Each end of a conveyor roller has a turning cap in front of its bearing, and behind the cap a standing piece on the 15 mm shaft must keep splashes from wet wiping off the bearing's own seal. From the bearing's outer face at the cable end, a circlip takes the first 1.1 mm, the cap is hollow to 28 mm diameter as far as 3.2 mm, its front wall has a 19.6 mm hole from 3.2 to 5 mm, and the rail is clamped against the shaft's shoulder at 6 mm. At the other end the cap lies 3 mm farther out and the shaft slides out by up to 3 mm, carrying this piece along; with two in every roller, 100,000 are needed a year.

Water that gets through the cap's hole should meet a wall and a turn, not the bearing. The spacer is therefore a disc with a neck: the disc stands inside the hollow cap, and the neck fills its hole. Together they form a labyrinth that needs no rubbing lip.

- **Disc:** 27.2 mm across and 1.6 mm thick, with about 0.5 mm of air round it and 0.5 mm to the cap's front wall. At the sliding end the same 0.5 mm remains when the shaft is fully out, so one piece serves both ends. With that shaft fully in, though, the neck ends at 5.8 mm and the cap's hole starts only at 6.2 mm, so the rails must be set to leave the shaft at least 1 mm out.
- **Neck:** 19 mm across, nearly 0.4 mm clear of the hole all round.
- **Length:** 4.7 mm, ending 0.2 mm short of the shaft's shoulder. The rail then clamps on steel and not on plastic.
- **Bore:** 0.2 mm tight on the shaft, a stretch of 0.2 / 14.8 = 1.4 %, with a chamfer to start it.

Acetal takes that stretch, hardly swells in water and slides well if the cap ever touches it. At 100,000 a year it is injection moulded.

The model, in CadQuery:

```python
"""Spacer. z = 0 is the disc's back, at the cable end 1.1 mm out from the bearing's outer face; z points toward the rail."""

import cadquery as cq

SEAL_D = 32.6
SEAL_L = 5
SPACER_D = 19
STAND_OFF = 1
BIG = (15, 32, 9, 20.4)
SLIP = 0.012
SPACER_TIGHT = 0.2
AXLE_D = BIG[0] - SLIP
CLIP_W = 1.1


bore, top = (AXLE_D - SPACER_TIGHT) / 2, SEAL_L + STAND_OFF - CLIP_W - 0.2
# its disc stands behind the turning cap's front wall and makes a labyrinth with it; SEAL_D and SEAL_L are the cap's
spacer = (
    cq.Workplane("XZ")
    .polyline([
        (bore + 0.3, 0),
        (SEAL_D / 2 - 2.7, 0),
        (SEAL_D / 2 - 2.8, 1.6),
        (SPACER_D / 2, 1.6),
        (SPACER_D / 2 - 0.1, top),
        (bore, top),
        (bore, 0.6),
    ])
    .close()
    .revolve(360, (0, 0, 0), (0, 1, 0))
)

result = spacer
```
